- Holds one tail rotor blade and lets it turn about its own length to change pitch. Distances run outward from the tail shaft's axis.
- It turns on a 6 mm spindle, in two 6 x 13 x 5 mm ball bearings: one from 10 to 15 mm, one from 21 to 26 mm.
- A 1 mm shim and a 12 mm thrust bearing follow, up to 31.5 mm. They take the pull through the outer bearing's outer ring. A washer and screw head end at 36 mm.
- The blade's root is 13.2 mm thick and 16 mm wide, and starts at 38 mm. Its M4 bolt is at 45 mm.
- A pitch link's ball, on an M3 screw, is centred at 18 mm, 13 mm to the side, square to the blade's bolt. The ball stands 5 mm off its seat.
- At 7,140 rpm the blade pulls 670 N. Blade and grip together pull 1.1 kN.
- 40 a year.

Everything lies along one axis, so the grip is turned from 7075-T6 bar. The fork and flats are then milled, and the piece is anodised.

Both bearing seats are 12.99 mm, a light press. A ring of metal between them, bored 9.5 mm, gives the outer bearing a shoulder. The bearing touches it only with the end of its outer ring, about 0.5 mm wide, so the whole 1.1 kN crosses there at 1,100 / 19 mm² = 58 MPa. The alloy yields at about 500 MPa. Outboard the bore opens to 13.2 mm, so the bearing can be pressed in from the blade's end.

The body is 18 mm across, with 2.5 mm of wall round the bearings (1.5 mm under the link's flat), and grows to 21 mm at the fork. The slot is 13.3 mm wide, so the blade's root fills it and the bolt works in shear, not bending. Flats 18 mm apart leave cheeks of 2.35 mm. Each takes 335 N, or 36 MPa under the bolt.

A flat 8 mm from the axis seats the link's ball. The M3 thread there has 3.25 mm of wall.

The part in build123d (millimetres):

```python
"""Tail grip."""

import math
from build123d import *

X, Y, Z = Vector(1, 0, 0), Vector(0, 1, 0), Vector(0, 0, 1)
SIDES = (-1, 1)  # the fork's two cheeks, at -x and +x
BEARINGS = {"MR106": (6, 10, 3), "685": (5, 11, 5), "686": (6, 13, 5), "688": (8, 16, 5), "608": (8, 22, 7), "6000": (10, 26, 8), "6002": (15, 32, 9), "6800": (10, 19, 5),
            "6900": (10, 22, 6), "6807": (35, 47, 7)}
PRESS = 0.01  # a bearing ring on its aluminium seat, N7; twice that in a milled seat over 22 mm
HOLDER_SEAT, TAIL_GRIP_SEAT = ((BEARINGS[size][1] - PRESS) / 2 for size in ("608", "686"))
TAIL_FLAT = 8
TAIL_CHEEK = 9
TAIL_GRIP_IN = 10
TAIL_BALL_X = 18
TAIL_THRUST = 26
TAIL_SLOT = 35
TAIL_BOLT = 45
TAIL_GRIP_END = 52
TAIL_FORK_R, TAIL_BORE, TAIL_BOLT_D = 10.5, 13.2, 4
TAIL_GRIP_SECTION = [(TAIL_GRIP_SEAT, TAIL_GRIP_IN, 0.3), (9, TAIL_GRIP_IN, 0.8), (9, 28), (TAIL_FORK_R, 33), (TAIL_FORK_R, TAIL_GRIP_END, 1.2), (TAIL_BORE / 2, TAIL_GRIP_END),
                     (TAIL_BORE / 2, TAIL_THRUST + 0.5), (TAIL_GRIP_SEAT, TAIL_THRUST), (TAIL_GRIP_SEAT, TAIL_THRUST - 5), (4.75, TAIL_THRUST - 5), (4.75, TAIL_GRIP_IN + 5), (TAIL_GRIP_SEAT, TAIL_GRIP_IN + 5)]
TAIL_ROOT_T = TAIL_BORE


def aim(at, z_dir=Z, x_dir=None):
    """The place whose origin is `at` and whose z (and x) axis points that way."""
    z_dir = Vector(z_dir).normalized()
    x_dir = Vector(x_dir) if x_dir is not None else X if abs(z_dir.X) < 0.9 else Y
    return Location(Plane(at, x_dir - z_dir * x_dir.dot(z_dir), z_dir))


def outline(points):
    """A closed outline through (u, v) or (u, v, corner radius)."""
    corners = [Vector(p[0], p[1]) for p in points]
    edges, marks = [], []
    for k, p in enumerate(points):
        here, radius = corners[k], p[2] if len(p) > 2 else 0
        back, on = (corners[k - 1] - here).normalized(), (corners[(k + 1) % len(points)] - here).normalized()
        half = math.acos(max(-1, min(1, back.dot(on)))) / 2
        run = radius / math.tan(half) if radius else 0
        marks.append((here + back * run, here + on * run))
        if radius:
            edges.append(Edge.make_three_point_arc(marks[-1][0], here + (back + on).normalized() * (radius / math.sin(half) - radius), marks[-1][1]))
    edges += [Edge.make_line(a[1], b[0]) for a, b in zip(marks, marks[1:] + marks[:1]) if (a[1] - b[0]).length > 1e-6]
    face = Face(Wire(edges))
    return Sketch([face if face.normal_at().Z > 0 else -face])


def oblong(u0, u1, v0, v1, radius=0):
    return [(u0, v0, radius), (u1, v0, radius), (u1, v1, radius), (u0, v1, radius)]


def slab(axis, start, end, shape, mode=Mode.ADD):
    """Extrudes an outline or sketch along "X" (drawn in y, z), "Y" (x, z) or "Z" (x, y)."""
    plane, way = {"X": (Plane.YZ, X), "Y": (Plane.XZ, Y), "Z": (Plane.XY, Z)}[axis]
    sketch = outline(shape) if isinstance(shape, (list, tuple)) else shape
    extrude(Pos(way * start) * (plane * sketch), amount=end - start, dir=way, mode=mode)


def chamfered(section):
    """(r, z) or (r, z, chamfer) as plain corners."""
    out = []
    for k, p in enumerate(section):
        here = Vector(p[0], p[1])
        ends = [here + (Vector(*q[:2]) - here).normalized() * p[2] for q in (section[k - 1], section[(k + 1) % len(section)])] if len(p) > 2 and p[2] else [here]
        out += [(round(e.X, 4), round(e.Y, 4)) for e in ends]
    return out


def spun(section, places=(Location(),), mode=Mode.ADD):
    """Revolves a half section (r, z) about z, at each of the places."""
    solid = Solid.revolve(Face(Wire.make_polygon([(r, 0, z) for r, z in chamfered(section)])), 360, Axis.Z)
    add([solid.moved(place) for place in places], mode=mode)


def ring_section(bore_d, outer_d, low, high, edge=0.3):
    return [(bore_d / 2, low, edge * bool(bore_d)), (outer_d / 2, low, edge), (outer_d / 2, high, edge), (bore_d / 2, high, edge * bool(bore_d))]


def peg(points, way, d, length, mode=Mode.ADD):
    spun(ring_section(0, d, 0, length, 0), [aim(p, way) for p in points], mode)


def bore(points, way, d, depth):
    """Plain holes that go in at the points, along way."""
    peg(points, way, d, depth, Mode.SUBTRACT)


def fork(low, high, slot, cheek, radius):
    """Cuts a grip's slot and the flats for its bolt; the grip lies along z and the bolt along x."""
    slab("Y", -30, 30, [(-slot / 2, high + 1), (-slot / 2, low, radius), (slot / 2, low, radius), (slot / 2, high + 1)], Mode.SUBTRACT)
    for side in SIDES:
        slab("Y", -30, 30, [(side * cheek, high + 1), (side * cheek, low, radius), (side * 30, low), (side * 30, high + 1)], Mode.SUBTRACT)


with BuildPart() as grip:
    spun(TAIL_GRIP_SECTION)
    fork(TAIL_SLOT, TAIL_GRIP_END, TAIL_ROOT_T + 0.1, TAIL_CHEEK, 2.5)
    slab("X", -6, 6, oblong(-12, -TAIL_FLAT, TAIL_BALL_X - 5, TAIL_BALL_X + 5), Mode.SUBTRACT)
    bore([(0, -TAIL_FLAT, TAIL_BALL_X)], Y, 3, 6)
    bore([(-12, 0, TAIL_BOLT)], X, TAIL_BOLT_D + 0.1, 24)

result = grip.part
```
